Near the wrist of a palletizing robot, one plate on the forearm gives the gripper its connections. Datum: centre of the tool socket; x toward the elbow, y across.

The arm's seat reaches over x ±54, y ±29, with M4 threads at x -37 and 47, y ±23. Its opening spans x -30 to 44, y ±22.5, with a neck of y ±14 out to x -50. Steel spacers round the four screws hold the plate 2 mm off, with a foam gasket squeezed between. Beyond x -55 the arm's face lies about 6 mm lower.

To be carried:
- socket: barrel 31.75, flange 38 square behind the plate, four M3 on a 29.4 square;
- two M14 air unions, hexagon 19;
- M20 gland for two leads toward the wrist, nut 24 across flats;
- a clamp for these leads, two M4 screws 32 apart, nuts behind.

The wrist moves the leads constantly. Dust, splashes. 300 a year.

The leads flex with every stroke, so they must be gripped beyond the gland and not by it. The plate therefore runs on past the seat as a tongue 42 mm wide. It carries the clamp at x -60, 25 mm from the gland. The arm's face drops away there, so together with the gasket about 8 mm is free behind the tongue for nuts and screw ends.

The gland sits at x -35 over the opening's neck, and its nut clears the socket's flange by at least 2 mm. The nut reaches into the neck, and at 27.7 mm across its corners it can foul the cast walls, which stand only 28 mm apart. So I have it tightened before the plate goes on the arm, and then turned on, by a sixth of a turn at most, until two of its flats lie along the neck. That gives it 2 mm on each side and about 1 mm at the neck's rounded end. The two air unions stand at x 33, 23 mm apart, which leaves a little room between their 19 mm hexagons.

I use 3 mm steel sheet, cut flat by laser and powder-coated. The body is 57 mm wide and the whole plate 119 mm long. Four 4.5 mm holes meet the arm's threads. The model below is the plate alone: the spacers, the gasket and the gland's nut are pieces of their own.

CAD program (CadQuery, mm):

```python
"""Service plate."""

import cadquery as cq

CLEAR = {3: 3.4, 4: 4.5, 5: 5.5, 6: 6.6, 8: 9, 10: 11, 12: 13.5}
PLATE_T = 3
CENTRE = [(0, 0)]


def grid(us, vs):
    return [(u, v) for u in us for v in vs]


SERVICE_SIZE = (106, 57)
SERVICE_SCREWS = grid((-37, 47), (-23, 23))
TOOL_SOCKET = {"barrel": 31.75, "holes": 29.4}  # MIL-DTL-5015, circular flange socket size 20, insert 20-29
SERVICE_AIR, SERVICE_GLAND, SERVICE_CLAMP = grid([33], (-11.5, 11.5)), (-35, 0), -60
UNION_THREAD = 14
GLAND_THREAD = 20  # its nut is left with two flats along x, clear of the neck's walls
CLAMP_HOLES = 32

half_l, half_w = SERVICE_SIZE[0] / 2, SERVICE_SIZE[1] / 2

rim = [
    (half_l, -half_w),
    (half_l, half_w),
    (-44, half_w),
    (-50, 21),
    (SERVICE_CLAMP - 6, 21),
    (SERVICE_CLAMP - 6, -21),
    (-50, -21),
    (-44, -half_w),
]

piece = cq.Workplane("XY").polyline(rim).close().extrude(PLATE_T)

for xs, radius in (((half_l, SERVICE_CLAMP - 6), 4), ((-44,), 6), ((-50,), 3)):
    piece = (
        piece.edges("|Z")
        .filter(lambda e: any(abs(e.Center().x - x) < 0.01 for x in xs))
        .fillet(radius)
    )

result = (
    piece.faces(">Z").workplane(origin=(0, 0, 0))
    .pushPoints(SERVICE_SCREWS).hole(CLEAR[4])
    .pushPoints(CENTRE).hole(TOOL_SOCKET["barrel"] + 1)
    .rarray(TOOL_SOCKET["holes"], TOOL_SOCKET["holes"], 2, 2).hole(CLEAR[3])
    .pushPoints(SERVICE_AIR).hole(UNION_THREAD + 0.5)
    .pushPoints([SERVICE_GLAND]).hole(GLAND_THREAD + 0.5)
    .pushPoints(grid([SERVICE_CLAMP], (-CLAMP_HOLES / 2, CLAMP_HOLES / 2))).hole(CLEAR[4])
)
```
